Four equal knobs set feed rate, sweep and the two wheel speeds on a ball launcher's control box. Players turn them between rallies, often with sweaty fingers. Heights are from the panel's face.

- Potentiometer shaft: 6 across, 18 splines 0.3 deep, split down the middle. The splines run from 3.2 to the shaft's end at 15.7.
- The shafts stand 24 apart in a row.
- Scale marks lie on the panel between radius 10 and 11.6, over 300° of turn. They must stay visible, and the setting must be readable.
- The knob goes on by hand push and must not work loose or rub on the panel.
- 80,000 a year, for the four in each box.

The marks begin at radius 10, so the skirt is 19 across. That also leaves 5 between neighbours for the fingers. The body tapers to 14.5 at the top, and sixteen flutes give damp fingers a grip. A pointer groove 0.4 deep in the top shows the setting.

ABS suits a push fit on a split shaft, because the shaft's halves do the springing. The splined seat is 6 across and drafted at its mouth, which leads the shaft in. Its last 5 are 0.08 tighter and grip. The shaft's end meets the seat's floor 15 above the knob's lower edge, which leaves the skirt 0.7 over the panel.

The knob is a cup 17 high with a wall of about 2 and a 9 mm post round the seat. A solid knob would sink at the surface and cool slowly, which counts at 80,000 a year. Everything leaves the mould in a straight pull.

CAD program (build123d, mm):

```python
"""Knob. Its pointer looks along +x, and z = 0 is its lower edge, 0.7 over the panel's face."""

from math import atan2, cos, degrees, radians, sin, tan
from build123d import *

DRAFT = 1.0
RIB_DRAFT = 0.5
KNOB_D = 19
KNOB_TOP_D = 15.5
KNOB_H = 17
KNOB_SEAT_L = 5
KNOB_FLUTES = 16
KNOB_CAP_H, KNOB_STEP = 2.5, 0.5
POT_SHAFT_D = 6
POT_TEETH = 18


def polar(r, angle, centre=(0, 0)):
    return centre[0] + r * cos(radians(angle)), centre[1] + r * sin(radians(angle))


def outline(corners, inset=0):
    """A face through corners (u, v) or (u, v, radius)."""
    with BuildSketch() as sketch:
        Polygon(*[c[:2] for c in corners], align=None)
        for u, v, radius in (c for c in corners if len(c) > 2):
            fillet(sketch.vertices().sort_by_distance((u, v, 0))[0], radius)
        if inset:
            offset(amount=-inset, kind=Kind.INTERSECTION)
    return sketch.face()


def rect(u0, u1, v0, v1, radius=0):
    return outline([(u, v, radius) if radius else (u, v) for u, v in ((u0, v0), (u1, v0), (u1, v1), (u0, v1))])


def disc(d, at=(0, 0), flat=None):
    """A circle, or a D whose flat stands so far from the centre."""
    with BuildSketch() as sketch:
        Circle(d / 2)
        if flat is not None:
            split(bisect_by=Plane.YZ.offset(flat), keep=Keep.BOTTOM)
    return Pos(at) * sketch.face()


def prism(face, start, end, angle=0, on=Plane.XY, true_at=None):
    """A face extruded from start to end. It narrows on the way by the draft angle, and has its true size at start or at true_at."""
    way = on.z_dir * (1 if end > start else -1)
    with BuildPart() as part:
        extrude(on.offset(start) * face, abs(end - start), dir=way)
        if angle:
            sides = part.faces().filter_by(lambda f: abs(f.normal_at().dot(way)) < 0.5)
            draft(sides, Plane(on.offset(start if true_at is None else true_at).origin, z_dir=way), angle)
    return part.solid()


def post(at, d, start, end, angle=RIB_DRAFT, on=Plane.XY):
    """A round boss or core pin that has the diameter d at its free end."""
    root = d + 2 * abs(end - start) * tan(radians(angle))
    plane = Plane(on.from_local_coords((*at, start)), z_dir=on.z_dir * (1 if end > start else -1))
    return Solid.make_cone(root / 2, d / 2, abs(end - start), plane) if angle else Solid.make_cylinder(d / 2, abs(end - start), plane)


def rib(face, start, end, on=Plane.XY):
    """A drafted rib that has the face's size at its free end."""
    return prism(face, start, end, RIB_DRAFT, on, true_at=end)


def cut(*solids):
    add(list(solids), mode=Mode.SUBTRACT)


def splines(d):
    return outline([polar(d / 2 - 0.3 * (k % 2), 180 * k / POT_TEETH) for k in range(2 * POT_TEETH)])


skirt = 2
lean = degrees(atan2(KNOB_D - KNOB_TOP_D, 2 * KNOB_H))
with BuildPart() as knob:
    add([prism(disc(KNOB_D), 0, skirt, DRAFT), prism(disc(KNOB_D - 0.3), skirt, KNOB_H - KNOB_CAP_H, lean)])
    add(prism(disc(KNOB_TOP_D - 2 * KNOB_STEP), KNOB_H - KNOB_CAP_H, KNOB_H, lean, true_at=KNOB_H))
    fillet(knob.edges().group_by(Axis.Z)[-1], 0.8)
    flute = Solid.make_cylinder(1.3, KNOB_H, Plane((KNOB_D / 2 + 0.7, 0, skirt + 0.5), z_dir=(-sin(radians(lean)), 0, cos(radians(lean)))))
    cut(*[Rot(0, 0, (k + 0.5) * 360 / KNOB_FLUTES) * flute for k in range(KNOB_FLUTES)])
    cut(prism(disc(KNOB_D - 4.4), 0, KNOB_H - 2, lean))
    # Drafted splines lead the split shaft into the seat that grips it
    add(post((0, 0), POT_SHAFT_D + 3, KNOB_H - 1, skirt + 1))
    cut(rib(splines(POT_SHAFT_D), 0, KNOB_H - 2 - KNOB_SEAT_L))
    cut(prism(splines(POT_SHAFT_D - 0.08), 0, KNOB_H - 2))
    cut(prism(rect(2, KNOB_TOP_D / 2 - 1.8, -0.5, 0.5), KNOB_H - 0.4, KNOB_H))

result = knob.part
```
